A strapped-on battery slides about on a bare deck. This pad lies between the two on a small quadcopter, 2,000 a year. Datum: middle of the deck, x sideways, y aft.

- The deck is a flat, rigid plate: 33 mm wide near the middle, 36.8 mm at y = 27.5, and about 31 mm toward the tail.
- Flush screws, 5.6 mm across, lie at (±14.7, 27.5) and (±12.3, 72.5). They must stay free for a key.
- Two screw heads stand 1.65 mm proud at (±14.7, -27.5). The battery may hang over them without touching.
- Three weight-saving windows pierce the deck between y = 43 and 66. Don't cover them.
- Battery and camera press down with up to 33 N, and pull sideways in hard turns.
- It stays on the deck when the battery is changed. Outdoors, dry.

Grip is the whole job, so the pad is natural rubber, kiss-cut by a steel-rule die from self-adhesive strip. The adhesive keeps it on the deck, and one stroke cuts outline, notches and windows together.

Thickness comes from the proud screw heads. At 3 mm the battery rides 1.35 mm above them. The 33 N spreads over some 2,400 mm², about 0.014 MPa, so the rubber hardly sinks.

The pad runs from y = -19 to 69.5, which stops it short of the rear screws. It is 29 mm wide at the front, inside the 33 mm deck, and widens to 34.8 mm where the deck does. Notches reaching 3.6 mm from the screw centres at y = 27.5 leave 0.8 mm round the heads, so the deck comes off without peeling the pad.

Its three windows match those in the deck. Outer corners are rounded at 3 mm, which makes them slower to lift.

The part in CadQuery (millimetres):

```python
"""Battery pad."""

import math
import cadquery as cq

MID_POST_X, MID_POST_Y = 14.7, 27.5
WINDOW_R = 1.3
PAD_W, PAD_FRONT, PAD_BACK, PAD_T, PAD_R = 29, -19, 69.5, 3, 3


def both_sides(half):
    """A whole outline from its corners on the +x side."""
    return [*half, *((-x, y, r) for x, y, r in reversed(half) if x)]


def rounded(points):
    """A closed outline through corners (x, y, radius)."""
    spots, bends = [cq.Vector(x, y) for x, y, _ in points], []
    for k, (at, (_, _, r)) in enumerate(zip(spots, points)):
        back, on = (spots[k - 1] - at).normalized(), (spots[(k + 1) % len(spots)] - at).normalized()
        half = back.getAngle(on) / 2
        bend = (at + back * (r / math.tan(half)), at + (back + on).normalized() * (r / math.sin(half) - r), at + on * (r / math.tan(half)))
        bends.append([(p.x, p.y) for p in bend])
    outline = cq.Workplane("XY").moveTo(*bends[-1][2])
    for start, middle, end in bends:
        outline = outline.lineTo(*start).threePointArc(middle, end)
    return outline.close()


def window(points, r=WINDOW_R):
    return rounded([(x, y, r) for x, y in points])


TAIL_WINDOWS = [[(0, 59.5), (5.4, 65.5), (-5.4, 65.5)], *([(x * side, y) for x, y in ((3.8, 45.5), (9.4, 43.5), (9.4, 53), (3.8, 55.5))] for side in (1, -1))]  # in deck and pad
PAD_OUTLINE = both_sides([  # notched for the flush screws at y = 27.5
    (PAD_W / 2, PAD_FRONT, PAD_R), (PAD_W / 2, 12, 6), (17.4, 17, 4), (17.4, MID_POST_Y - 3.6, 1), (MID_POST_X - 3.6, MID_POST_Y - 3.6, 3.4), (MID_POST_X - 3.6, MID_POST_Y + 3.6, 3.4),
    (17.4, MID_POST_Y + 3.6, 1), (14.4, 45, 30), (12.6, PAD_BACK, PAD_R)])

pad = rounded(PAD_OUTLINE).extrude(PAD_T)
for points in TAIL_WINDOWS:
    pad = pad.cut(window(points).extrude(PAD_T))

result = pad
```
